- Hangs under a cargo drone's frame and carries two battery packs, with the winch beneath them.
- Datum: the middle crossbeam's centre, at the underside of the side beams; y runs along the frame.
- Side beams: inner faces 224 mm apart, with 4.9 mm rivet holes 9 mm above the datum at y = ±55, ±155 and ±255.
- The crossbeam is 50 mm wide, with its underside level with the side beams'.
- Packs: 14.7 kg each, in plastic shoes centred at y = ±155. Each shoe has rivet holes at x ±74 and ±70 mm along y from its middle.
- Winch plate: top face 155 mm below the datum. M6 bolts at (±48, -225), (±94, -32) and (±94, 64). Four more M6 screws end 1 mm above it, at (-36, 57), (3, 37), (-26, 78) and (14, 58). Six M6 heads stand 6 mm above it, on a 100 mm circle round (0, -145).
- The winch weighs about 6 kg and lifts 85 kg.
- Cable bundles up to 20 mm run along both sides and need tying.
- Rain must not collect. 2,000 a year.

The load is (29.4 + 6 + 85) kg x 9.81 = 1.18 kN. Shared by twelve rivets it is about 100 N each, so sheet metal is enough, and the task is to hold two levels 155 mm apart with one piece. I laser-cut 3 mm 5052-H32, which bends well, and fold it once on each side into a channel 224 mm wide and 550 long. The inside bend radius is 5 mm. It is powder-coated.

The walls rise 19 mm past the beams' undersides, to take the rivets. A 54 mm notch in each clears the crossbeam.

Most of a wall would be idle metal, so four windows 120 mm high leave upright struts 40 mm wide. Each strut has pairs of slots at four heights, so every cable bundle has its own row of ties. Two openings of 124 x 156 mm lighten the floor and let water out, and the rear one clears the six screw heads. Four more 8 mm holes clear screws in the winch plate.

CAD program (CadQuery, mm):

```python
"""Battery tray. z is the height above the ground, so the datum lies at z = 585 (BEAM_FOOT).

The tray's own y starts at the datum; CROSS_Y, DRUM_Y, HOOK_Y and WINCH_BOLTS count y from the drone's middle, 100 mm ahead of it.
"""

import math
import cadquery as cq

FRAME_Z = 620  # middle plane of the beams
BEAM_IN = 112
BEAM_OUT = 140
BEAM_H = 70
BEAM_FOOT = FRAME_Z - BEAM_H / 2
CROSS_Y = {"rear": -450, "middle": -100, "front": 245}
CROSS_W = 50
BATTERY = (170, 210, 295)
BATTERY_GAP = 50
BATTERY_Y = BATTERY_GAP + BATTERY[1] / 2  # each pack's middle from the middle crossbeam
TRAY_T, TRAY_BEND, TRAY_Z, TRAY_TOP, TRAY_L, TRAY_RIVET_Z = 3, 5, 430, 604, 550, 594
TRAY_STRUTS, STRUT_W = (-255, -130, 0, 130, 255), 40
TRAY_RIVETS = (-255, -155, -55, 55, 155, 255)
TIE_Z = {"arm": 560, "winch": 532, "battery plus": 504, "battery minus": 480}
SHOE_RIVETS = [(x, y) for x in (-74, 74) for y in (-70, 70)]
DRUM_Y = -245
DRUM_R = 80
ROPE_D = 5
ROPE_LAYERS = 5
ROPE_R = DRUM_R + (ROPE_LAYERS - 0.5) * ROPE_D
WINCH_BOLTS = [(s * x, y) for x, y in ((48, -325), (94, -132), (94, -36)) for s in (-1, 1)]
HOOK_Y = -20
SHEAVE_R = 25
SHEAVE_Z = 326
SHEAVE_SCREWS = [(x, y) for x in (-12, 12) for y in (-22, 22)]

CLEAR = {3: 3.4, 4: 4.5, 5: 5.5, 6: 6.6, 8: 9}
RIVET_HOLE = 4.9


def spot(frame, *point):
    return (frame * cq.Location(point)).toTuple()[0]


def trough(half_width, bottom, r):
    """A block up to the tray's top, its long bottom edges rounded."""
    return (
        cq.Workplane("XY", origin=(0, 0, bottom))
        .box(2 * half_width, TRAY_L, TRAY_TOP - bottom, centered=(True, True, False))
        .edges("|Y and <Z")
        .fillet(r)
    )


def tray_wall_cuts():
    """Windows, tie slots and rivet holes of a wall: along the tray, and height."""
    wall = cq.Workplane("YZ", origin=(-BEAM_OUT, 0, 0))
    windows = wall
    for a, b in zip(TRAY_STRUTS, TRAY_STRUTS[1:]):
        windows = windows.moveTo((a + b) / 2, 517).rect(b - a - STRUT_W, 120)
    windows = windows.extrude(2 * BEAM_OUT).edges("|X").fillet(12)
    ties = (
        wall.pushPoints([(y, z + s * 5) for y in TRAY_STRUTS for z in TIE_Z.values() for s in (-1, 1)])
        .slot2D(10, 4)
        .extrude(2 * BEAM_OUT)
    )
    rivets = wall.pushPoints([(y, TRAY_RIVET_Z) for y in TRAY_RIVETS]).circle(RIVET_HOLE / 2).extrude(2 * BEAM_OUT)
    notch = (
        wall.moveTo(0, TRAY_TOP)
        .rect(CROSS_W + 4, 2 * (TRAY_TOP - BEAM_FOOT + 2))  # round the middle crossbeam
        .extrude(2 * BEAM_OUT)
        .edges("|X")
        .fillet(4)
    )
    return windows.union(ties).union(rivets).union(notch)


def tray_floor_cuts():
    floor = cq.Workplane("XY", origin=(0, 0, TRAY_Z))
    windows = (
        floor.pushPoints([(0, DRUM_Y - CROSS_Y["middle"] + 18), (0, BATTERY_Y + 15)])
        .rect(124, 156)
        .extrude(TRAY_T)
        .edges("|Z")
        .fillet(24)
    )
    holes = (
        floor.pushPoints([(x, y + s * BATTERY_Y) for x, y in SHOE_RIVETS for s in (-1, 1)])
        .circle(RIVET_HOLE / 2)
        .pushPoints([(x, y - CROSS_Y["middle"]) for x, y in WINCH_BOLTS])
        .circle(CLEAR[6] / 2)
        .pushPoints([(x, y - CROSS_Y["middle"]) for x, y in SHEAVE_TAPS])
        .circle(4)
        .extrude(TRAY_T)
    )
    return windows.union(holes)


LINE_ANGLE = 90 - math.degrees(math.asin(ROPE_R / (HOOK_Y - DRUM_Y)))
SHEAVE = (
    cq.Location((0, HOOK_Y, SHEAVE_Z))
    * cq.Location((0, 0, 0), (0, 0, 1), LINE_ANGLE)
    * cq.Location((-SHEAVE_R, 0, 0))
)  # x along the line, y the axle
SHEAVE_TAPS = [spot(SHEAVE, x, y, 0)[:2] for x, y in SHEAVE_SCREWS]

tray = (
    trough(BEAM_IN, TRAY_Z, TRAY_BEND + TRAY_T)
    .cut(trough(BEAM_IN - TRAY_T, TRAY_Z + TRAY_T, TRAY_BEND))
    .cut(tray_wall_cuts())
    .cut(tray_floor_cuts())
)

result = tray
```
